**Upright for the rim of a turning floor over a pit**

- Twelve stand in a circle in each pit; 72 a year.
- Datum: the circle's centre, heights from the pit's bottom.
- Below: a foot plate 12 mm thick, welded on.
- Above: a short head piece is welded to the upright's inner side. Its outer face is at radius 1,122 mm, and it starts at height 1,025 mm.
- The head carries a roller at radius 1,067 mm. A person standing over it presses down with 1,500 N.
- A shield on the machine sweeps out to radius 1,111 mm lower down.
- The raised floor's tiles have their underside at 1,110 mm.
- The pit is washed down.

The post only has to be a stiff column, so it is a length of S235 box section, 40 x 60 x 3 mm, sawn square at 1,063 mm. On its foot plate it ends at 1,075 mm, which is 35 mm under the tiles and leaves 50 mm of overlap for welding the head.

The 40 mm side points to the centre. The inner face is then at 1,122 mm, 11 mm outside the shield's sweep. The 60 mm side gives the head a broad face to weld to.

The roller's load acts 75 mm off the post's middle: 1,500 x 75 = 113 N m, or about 17 MPa of bending, and 19 MPa at the drain notch. Buckling as a free-standing column starts near 62 kN. Strength is therefore no issue.

A plain saw cut is not enough, though. The post is open at the top and shut by its foot plate below, so with two plain ends, wash water that gets in can't run out, and rusts it from inside. Its lower end therefore has a notch 10 mm wide and 10 mm high in the middle of the outer 60 mm wall. The foot plate's weld stops at the notch's sides and leaves it open.

CAD program (build123d, mm):

```python
"""Post. The origin is the middle of its lower end, at radius 1,142 mm and 12 mm above the pit's bottom; X points outward from the circle's centre, Z up."""

import math
from build123d import *

PLATE_T = 25
A2_Z = PLATE_T + 750
A2_SUNK = 360
FLOOR = A2_Z + A2_SUNK
FOOT = (140, 70, 12)
RIM = (1088, 15, 30)
POST = (40, 60, 3)
POST_HEAD_PROUD = 30
DRAIN = (10, 10)  # the notch at the lower end: wide, high
CUT = Mode.SUBTRACT
PITCH = {3: 0.5, 4: 0.7, 5: 0.8, 6: 1, 8: 1.25, 10: 1.5, 12: 1.75, 16: 2, 24: 3, 40: 1.5, 64: 2}
CORE = {3: 2.5, 4: 3.3, 5: 4.2, 6: 5, 8: 6.8, 10: 8.5, 12: 10.2, 16: 14, 24: 21}
SINK = {4.5: 9, 6.6: 13.5}  # ISO 10642 heads, by their clearance holes


def outline(points, radii=0):
    """A polygon with rounded corners; radii is one for all or one for each."""
    radii = radii if isinstance(radii, (list, tuple)) else [radii] * len(points)
    if sum(a[0] * b[1] - a[1] * b[0] for a, b in zip(points, [*points[1:], points[0]])) < 0:
        points, radii = points[::-1], radii[::-1]
    face = Face(Wire.make_polygon(points))
    for p, r in zip(points, radii):
        if r:
            face = face.fillet_2d(r, [min(face.vertices(), key=lambda v: (Vector(v) - Vector(p)).length)])
    return face


def turned(points, at=Location(), radii=0):
    """The solid of revolution about Z of a profile of (radius, z)."""
    return at * Solid.revolve(Plane.XZ * outline(points, radii), 360, Axis.Z)


def drilled_to(h):
    return h.depth + {"tap": math.ceil(2.5 * PITCH.get(h.d, 0)), "ream": 2}.get(h.kind, 0)


def drill(*sets):
    """Sinks sets of holes into the part that is being built."""
    for h in sets:
        r, deep = h.d / 2, drilled_to(h)
        small = CORE[h.d] / 2 if h.kind == "tap" else r - 0.1
        floor = [(0, -deep), (small, -deep), (small, -h.depth)] if deep > h.depth else [(0, -deep - 0.3 * h.d * (h.kind == "well"))]
        mouth = [(r, r - SINK[h.d] / 2), (SINK[h.d] / 2 + 2, 2), (0, 2)] if h.kind == "sink" else [(r, 0), (0, 0)]
        tool = turned([*floor, (r, -h.depth), *mouth])
        add([p * tool for p in h.places], mode=CUT)


POST_L = FLOOR - RIM[2] - POST_HEAD_PROUD - FOOT[2]


def make_box_section(w, h, wall, length, *holes):
    with BuildPart() as p:
        with BuildSketch():
            RectangleRounded(w, h, 2 * wall)
            RectangleRounded(w - 2 * wall, h - 2 * wall, wall, mode=CUT)
        extrude(amount=length)
        drill(*holes)
    return p.part


def make_post():
    """The foot plate shuts its lower end, so a notch in the outer wall lets wash water out; the weld leaves it open."""
    with BuildPart() as p:
        add(make_box_section(*POST, POST_L))
        with Locations((POST[0] / 2, 0, 0)):
            Box(4 * POST[2], DRAIN[0], 2 * DRAIN[1], mode=CUT)
    return p.part


result = make_post()
```
